- Upper half of a robot ant's abdomen: a light cover over battery and wiring, taken off by hand for every charge.
- Datum: the waist screw's axis at the level seam; x aft.
- Lower half: its edge is an egg, 89 mm wide at x = 63, running from x = 9 to x = 132.
- Two 3 mm dowels stand 8 mm above the seam at x = 34, y = -32 and x = 95, y = 33.
- A rubber band, 3 mm wide, runs round both halves at x = 82 to 85 and holds them together.
- Battery: 70 × 35 mm, centred at x = 58.5, its top 20.2 mm above the seam. A strap over a plug in its middle reaches 25.6 mm.
- A bundle of servo leads, some 20 mm wide and 10 mm high, enters at the front.
- Smooth and green, with an insect's rings.
- 20 a year, indoors.

The lid carries no load but is handled at every charge, so it has no screws: dowels locate it and the band holds it. It is half an egg with a 1.5 mm wall, sintered in PA12 open side up, so that the ringed back comes out clean for coating.

The top stands 44.5 mm above the seam, as the lid is a half turn of the lower half's outline. The tightest place inside is at the pack's front upper corners. They lie 26.7 mm from the axis, where the inside radius is 28.3 mm.

Two bosses, 7 mm wide, run out to the flanks and so need no ribs. Their holes are 3.2 mm wide and 8.5 mm deep, so the lid seats on its edge and not on the dowels. The long dowels keep it from sliding under the band. A half-round mouth of 15 mm radius at the front clears the leads. Four ring grooves, a rib near the tail and a grooved seam make the insect's back.

The part in build123d (millimetres):

```python
"""Abdomen lid."""

import math
from build123d import *

DOWN = (Align.CENTER, Align.CENTER, Align.MAX)
LEAD_IN = 0.4
LID_PIN_PROUD = 8
PIN_SLIP = 3.2
SEAM_W, SEAM_DEEP = 0.8, 0.4  # the groove along the seam, half of its width in the lid
ABDOMEN_X, ABDOMEN_R, ABDOMEN_FORE, ABDOMEN_AFT = 63, 44.5, 54, 69  # the widest place, and the half axes before and behind it
ABDOMEN_WALL = 1.5
GROOVES, GROOVE_R, TAIL_RIB_X, TAIL_RIB_R = (35, 60, 81, 102), 0.55, 116, 1
ABDOMEN_FLAT = 39.5  # how far down the lower half is cut flat; the lid doesn't use it
MOUTH_R = 15
NOSE_DECK = 21
BOSS_D = 7
SHELL_PINS = [(34, -32), (95, 33)]


def bore(plane, d, depth, lead_in=LEAD_IN):
    """A hole into the face at plane, with a chamfered mouth."""
    with BuildPart(plane, mode=Mode.PRIVATE) as tool:
        Cylinder(d / 2, depth, align=DOWN)
        Cone(d / 2, d / 2 + lead_in, lead_in, align=DOWN)
    return tool.part


def drill(at, out, d, depth, lead_in=LEAD_IN):
    """That hole with its mouth at a point, facing out."""
    return bore(Plane(at, z_dir=out), d, depth, lead_in)


def girth(x):
    """The abdomen's radius at x."""
    return ABDOMEN_R * math.sqrt(1 - ((x - ABDOMEN_X) / (ABDOMEN_FORE if x < ABDOMEN_X else ABDOMEN_AFT)) ** 2)


def egg_outline(depth):
    """The abdomen's section on one side of its axis, that much under its skin."""
    with BuildSketch(mode=Mode.PRIVATE) as outline:
        with BuildLine():
            aft = EllipticalCenterArc((ABDOMEN_X, 0), ABDOMEN_AFT - depth, ABDOMEN_R - depth, start_angle=0, arc_size=90)
            fore = EllipticalCenterArc((ABDOMEN_X, 0), ABDOMEN_FORE - depth, ABDOMEN_R - depth, start_angle=90, arc_size=90)
            Line(fore @ 1, aft @ 0)
        make_face()
    return outline.sketch


def abdomen_half(depth, up):
    """The egg above (up 1) or below (-1) the seam, that much under its skin; the skin has the rings and the seam's groove."""
    with BuildPart(mode=Mode.PRIVATE) as half:
        with BuildSketch():
            add(egg_outline(depth))
            if not depth:
                with Locations([(x, girth(x)) for x in GROOVES]):
                    Circle(GROOVE_R, mode=Mode.SUBTRACT)
                with Locations((TAIL_RIB_X, girth(TAIL_RIB_X))):
                    Circle(TAIL_RIB_R)
        revolve(axis=Axis((0, 0, 0), (up, 0, 0)), revolution_arc=180)
        if up < 0:
            split(bisect_by=Plane.XY.offset(depth - ABDOMEN_FLAT), keep=Keep.TOP)
        if not depth:
            with BuildSketch():
                with Locations((NOSE_DECK, 0)):
                    Rectangle(2 * ABDOMEN_AFT, 3 * ABDOMEN_R, align=(Align.MIN, Align.CENTER))
                add(egg_outline(SEAM_DEEP), mode=Mode.SUBTRACT)
                mirror(egg_outline(SEAM_DEEP), Plane.XZ, mode=Mode.SUBTRACT)
            extrude(amount=SEAM_W / 2, both=True, mode=Mode.SUBTRACT)
    return half.part


def wall_bosses(places, d):
    """Bosses that run out to the abdomen's nearer flank."""
    with BuildSketch(mode=Mode.PRIVATE) as bosses:
        with Locations([(x, y + math.copysign(8, y)) for x, y in places]):
            SlotCenterToCenter(16, d, rotation=90)
    return bosses.sketch


with BuildPart(mode=Mode.PRIVATE) as room:
    add(abdomen_half(ABDOMEN_WALL, 1))
    extrude(wall_bosses(SHELL_PINS, BOSS_D), amount=LID_PIN_PROUD + 2, mode=Mode.SUBTRACT)
with BuildPart() as lid:
    add(abdomen_half(0, 1))
    add(room.part, mode=Mode.SUBTRACT)
    with BuildSketch(Plane.YZ):
        Circle(MOUTH_R)
    extrude(amount=25, mode=Mode.SUBTRACT)
    for x, y in SHELL_PINS:
        add(drill((x, y, 0), (0, 0, -1), PIN_SLIP, LID_PIN_PROUD + 0.5), mode=Mode.SUBTRACT)

result = lid.part
```
